The fast stage of our reducer needs its fixed internal gear as a separate piece, because a bearing must go into the housing before it. 500 a year.

Take the cover's rim, on which it rests, as zero. The housing bore is 55.01 mm. The bearing's outer ring, 53 mm in the bore, begins at 5.6; only that ring may be touched, and it must not be pushed. A flange 48 mm across turns from 4.8 up. Three planets of 37 teeth, module 0.5, 20 degrees, run from 1.6 to 4.6 on a 15.75 mm radius, round a sun of 26 teeth.

Four 2 x 4 mm pins lie upright on a 54.8 mm circle, half in the housing's grooves, and stop it from turning against 4.9 N m. It has to slide in by hand over the planets, in any housing.

Sun and planets fix the count at 26 + 2 × 37 = 100 teeth. I turn the ring from toughened 42CrMo4 tube, broach it and leave it unhardened, so it stays round. Then the outside is ground true to the teeth.

At 54.99 mm outside it slides in with 0.02 mm of play, and 1.9 mm of steel stands behind the tooth roots, less at the pins' grooves. A length of 5.5 mm leaves 0.1 under the bearing, so it can't push on it. The teeth stop at 4.8 mm, a little past the planets; above that the bore opens to 53 mm, and only a narrow lip faces the bearing's outer ring.

Each pin takes 4,900 / (4 × 27.4) = 45 N, so half grooves are enough. I put them behind teeth, where the ring is thickest. They are 2.04 mm across and 4.3 long, so that all four pins drop in.

CAD program (FreeCAD, mm):

```python
"""First ring. It lies between the cover and the rear bearing's outer ring, and four pins key it to the housing."""

import math
import FreeCAD as App
import Part
from FreeCAD import Vector

MODULE = 0.5
PRESSURE_ANGLE = 20
SUN_TEETH = 26
PLANET_TEETH = 37
RING_TEETH = SUN_TEETH + 2 * PLANET_TEETH
BACKLASH = 0.025  # off every tooth of the suns, the rings and the first planets
SECOND_WIDTH = 7
RING_TIP_D = MODULE * (RING_TEETH - 2)
EDGE = 0.3  # lead-in and broken edge
SMALL_EDGE = 0.2
SEAT_PLAY = 0.01  # the rear seat H6, so that the preload can draw its ring home
RING_PLAY = 0.02  # first ring g5
OUTPUT_BEARING = (45, 55, 6, 48.7, 53, 2.5, 32)  # 6709-2RS; two, back to back, on either side of the second stage
PLANET_BEARING = (4, 10, 3, 6, 8, 1.6, 7)  # MR104, open
SEAT_D, BEARING_W = OUTPUT_BEARING[1:3]
FIRST_WIDTH = PLANET_BEARING[2]  # the first planets are as wide as their bearings
HOUSING_H = 30.5
BEARING_SUNK = 1.5
RELIEF_D = 53
REAR_SUNK = 0.1  # the rear bearing under the ends of the output carrier's legs: the second planets clear it once the preload has taken up the end play
MOTOR_PILOT_H, PILOT_CLEAR = 1.5, 0.3  # the motor's pilot at its highest, and the room over it
KEYS, KEY_CIRCLE, KEY_D, KEY_L = 4, 54.8, 2, 4  # ISO 2338 2 x 4, each half in the ring and half in the housing
KEY_ANGLE = 180 / RING_TEETH  # behind a tooth
KEY_FLOAT, RING_FLOAT = 0.3, 0.1  # a key may be 0.25 over its length
KEY_PLAY = 0.04  # so that all four keys drop in, with any ring in any housing
KEY_GROOVE_D = KEY_D + KEY_PLAY
WASHER_T = 0.2
SHIM_T = 0.5
END_FLOAT = 0.1  # of a second planet, whose faces are ground
FIRST_ROOM = FIRST_WIDTH + SHIM_T
SECOND_ROOM = SECOND_WIDTH + 2 * WASHER_T + END_FLOAT
PLATE_T = 2.7
PRELOAD_SHIM_T = 0.5  # picked from 0.1 to 0.5, in steps of 0.01, to suit the measured pair of bearings; end play and narrow rings take a thinner one
CARRIER_GAP = 0.4
CARRIER_T = 3
COVER_RIM_T = 1.2
SNAP_T = 0.8
Z_OUTPUT = HOUSING_H - BEARING_SUNK - BEARING_W
Z_POST = Z_OUTPUT - SECOND_ROOM
Z_SHOULDER = Z_POST - REAR_SUNK
Z_REAR = Z_SHOULDER - BEARING_W
Z_PLATE = Z_POST - PRELOAD_SHIM_T - PLATE_T
Z_CARRIER = Z_PLATE - CARRIER_GAP - CARRIER_T
Z_TEETH = Z_CARRIER - FIRST_ROOM
Z_COVER = MOTOR_PILOT_H + PILOT_CLEAR
Z_RING = Z_COVER + SNAP_T + COVER_RIM_T
RING_H = Z_REAR - RING_FLOAT - Z_RING
RING_TEETH_TOP = Z_TEETH + FIRST_WIDTH + SMALL_EDGE - Z_RING
UP = Vector(0, 0, 1)


def polar(radius, angle):
    return Vector(radius * math.cos(math.radians(angle)), radius * math.sin(math.radians(angle)), 0)


def half_section(*corners):
    """The half section of a turned piece, from corners (diameter, height)."""
    points = [Vector(d / 2, 0, z) for d, z in corners]
    return Part.Face(Part.makePolygon(points + points[:1]))


def involute_outline(teeth, thicker, tip_d, root_d):
    """Involute spur teeth with round roots, one tooth centred on +x. thicker is added to each tooth at the pitch circle."""
    pitch = MODULE * teeth / 2
    base = pitch * math.cos(math.radians(PRESSURE_ANGLE))
    tip, root = tip_d / 2, root_d / 2
    foot = max(base, pitch - MODULE, root)

    def involute(radius):
        angle = math.acos(min(base / radius, 1))
        return math.tan(angle) - angle

    def half_angle(radius):
        return math.degrees((math.pi * MODULE / 2 + thicker) / (2 * pitch) + involute(pitch) - involute(radius))

    radii = (foot, 0.6 * foot + 0.4 * tip, tip)  # one arc follows the involute within 0.006
    step = 360 / teeth
    edges = []
    for k in range(teeth):
        turn = k * step
        arcs = (
            [polar(r, turn - half_angle(r)) for r in radii],
            [polar(tip, turn - half_angle(tip)), polar(tip, turn), polar(tip, turn + half_angle(tip))],
            [polar(r, turn + half_angle(r)) for r in reversed(radii)],
            [polar(foot, turn + half_angle(foot)), polar(root, turn + step / 2), polar(foot, turn + step - half_angle(foot))],
        )
        edges += [Part.Arc(*points).toShape() for points in arcs]
    return Part.Face(Part.Wire(edges))


def ring_outline():
    """The opening inside a ring's teeth."""
    return involute_outline(RING_TEETH, BACKLASH, MODULE * (RING_TEETH + 2.5), RING_TIP_D)


outside_d = SEAT_D + SEAT_PLAY - RING_PLAY
bore_d = RING_TIP_D - 2 * EDGE  # stock inside the tooth tips, which the opening takes away
ring = half_section(
    (bore_d, 0),
    (outside_d - 2 * SMALL_EDGE, 0), (outside_d, SMALL_EDGE),
    (outside_d, RING_H - EDGE), (outside_d - 2 * EDGE, RING_H),
    (RELIEF_D, RING_H), (RELIEF_D, RING_TEETH_TOP),
    (RING_TIP_D + 2 * EDGE, RING_TEETH_TOP), (bore_d, RING_TEETH_TOP - 2 * EDGE),
).revolve(Vector(0, 0, 0), UP, 360)

for k in range(KEYS):
    position = polar(KEY_CIRCLE / 2, KEY_ANGLE + k * 360 / KEYS)
    ring = ring.cut(Part.makeCylinder(KEY_GROOVE_D / 2, KEY_L + KEY_FLOAT, position))

ring = ring.cut(ring_outline().extrude(UP * RING_H))

result = ring
Part.show(result)
```
